Needed: 800 a year, one for each breaker bracket.
- The bracket's two side plates straddle an excavator's arm. This part ties them together near the pins and keeps their pin bores in line.
- Measured from the middle plane, each plate lies from 75 to 87 mm and has a reamed 22 mm hole.
- A spacer tube with a 24 mm bore fills the 150 mm between them.
- Outside each plate go a 3 mm washer with a 21 mm bore and an M20 x 2.5 lock nut 20 mm high, tightened to 220 N m. That gives about 55 kN.
- Hammering, mud and rain.

A plain threaded rod would clamp the plates but let them shift in their holes. So the middle is a ground 21.9 mm shank, with 0.1 mm of play in the reamed holes, and it fills 7 mm of each plate's 12 mm. It stops 5 mm short of the outer faces, so the washers bear on the plates and not on the shank.

The ends are turned down to 20 mm and threaded for 28 mm, which reaches 3 mm past the nut's inner face. With two pitches showing beyond each nut, the stud is 230 mm long.

42CrMo4 bar suits the load: 55 kN on an M20 thread's 245 mm² is about 225 MPa. Centre holes in both ends carry the stud for grinding, so the two fitted lengths share one axis. Zinc plating guards it from rain.

The model, in FreeCAD:

```python
"""Hitch stud, along z from one end at z = 0; the middle plane between the plates is at z = 115."""

import FreeCAD as App
import Part
from FreeCAD import Vector
from math import radians, tan

BODY = 100
HALF = BODY / 2
PLATE_T = 12
OFFSET = 25
STUD_D = 20
STUD_PITCH = 2.5
STUD_END = 32
STUD_CHAMFER = 2
STUD_CENTRE = 4
STUD_HOLE, STUD_PLAY = 22, 0.1  # fitted shanks in reamed holes keep the bosses in line
STUD_WASHER = (21, 34, 3)
NUT_H = 20
GAP = HALF + OFFSET  # half the room for the excavator's arm
HITCH_STUD_L = 2 * (GAP + PLATE_T + STUD_WASHER[2] + NUT_H + 2 * STUD_PITCH)

STUD_SHANK_D = STUD_HOLE - STUD_PLAY
STUD_TIP = [
    (0, STUD_CENTRE / 2 / tan(radians(30))),
    (STUD_CENTRE / 2, 0),
    (STUD_D / 2 - STUD_CHAMFER, 0),
    (STUD_D / 2, STUD_CHAMFER),
    (STUD_D / 2, STUD_END),
    (STUD_SHANK_D / 2, STUD_END + 1),
]

length = HITCH_STUD_L

profile = STUD_TIP + [(r, length - z) for r, z in STUD_TIP[::-1]]
points = [Vector(r, 0, z) for r, z in profile]
face = Part.Face(Part.makePolygon(points + points[:1]))

result = face.revolve(Vector(0, 0, 0), Vector(0, 0, 1), 360)
Part.show(result)
```
